The front panel of a floor vehicle has a signal light on each side. This part closes the panel's opening and spreads the light of an LED strip into an even bar.

The panel is 2.5 mm thick. Its outside is a cylinder of 280 mm radius about the vehicle's upright axis. The left opening runs from 71 to 201 mm sideways from the middle plane. It is about 10 mm high with round ends, and narrows toward the front by 0.6° a side, in the direction of travel. The right one is its mirror image. The LED strip is flexible, 4 mm thick, and is to lie against the part's back.

Expect knocks from roll cages, splashes (IP54) and -20 to 50 °C. A push from outside mustn't press the part in, though it is fitted from behind. One part for both sides would help the dealers' stock: 2,000 a year.

Knocks in the cold call for polycarbonate, and an opal grade spreads the LEDs' dots without a second diffuser. The curved shape is injection moulded.

The lens has two steps, both curved with the panel. The front one fills the opening with 0.2 mm of play all round. Its face lies 0.3 mm under the panel's surface, so a scraping cage meets the panel first. The flange behind reaches 3 mm past the opening on all sides and is nearly 2 mm thick. It is bonded to the panel's back, which seals the opening and holds the lens against a push. The gate sits on this flange, out of sight.

Through the opening the lens is 4.2 mm thick, which gives the light some depth to spread. Its back follows the same curve, so the strip lies flat on it. The lens is symmetric about its mid-height, so the same part, turned over, fits the right side.

The model, in CadQuery:

```python
"""Base lens. The left one; turned over, it is the right one."""

import cadquery as cq

BASE_R = 280
BASE_H = 180
WALL = 2.5
LIGHT_X, LIGHT_Z, LIGHT_H = (71, 201), 122, 10


def band(outer, inner):
    """The layer of the base's wall between two depths, at its round ends."""
    return cq.Workplane("XY").circle(BASE_R - outer).circle(BASE_R - inner).extrude(BASE_H)


def light_bar(grow):
    """The room of one of the base's lights, through the whole wall."""
    return (
        cq.Workplane("XZ", origin=(sum(LIGHT_X) / 2, -170, LIGHT_Z))
        .slot2D(LIGHT_X[1] - LIGHT_X[0] + 2 * grow + 1, LIGHT_H + 2 * grow + 1)
        .extrude(120, taper=0.6)
    )


LENS_BACK = WALL + 2

flange = light_bar(3).intersect(band(WALL + 0.05, LENS_BACK))
window = light_bar(-0.2).intersect(band(0.3, WALL + 1))

result = flange.union(window)
```
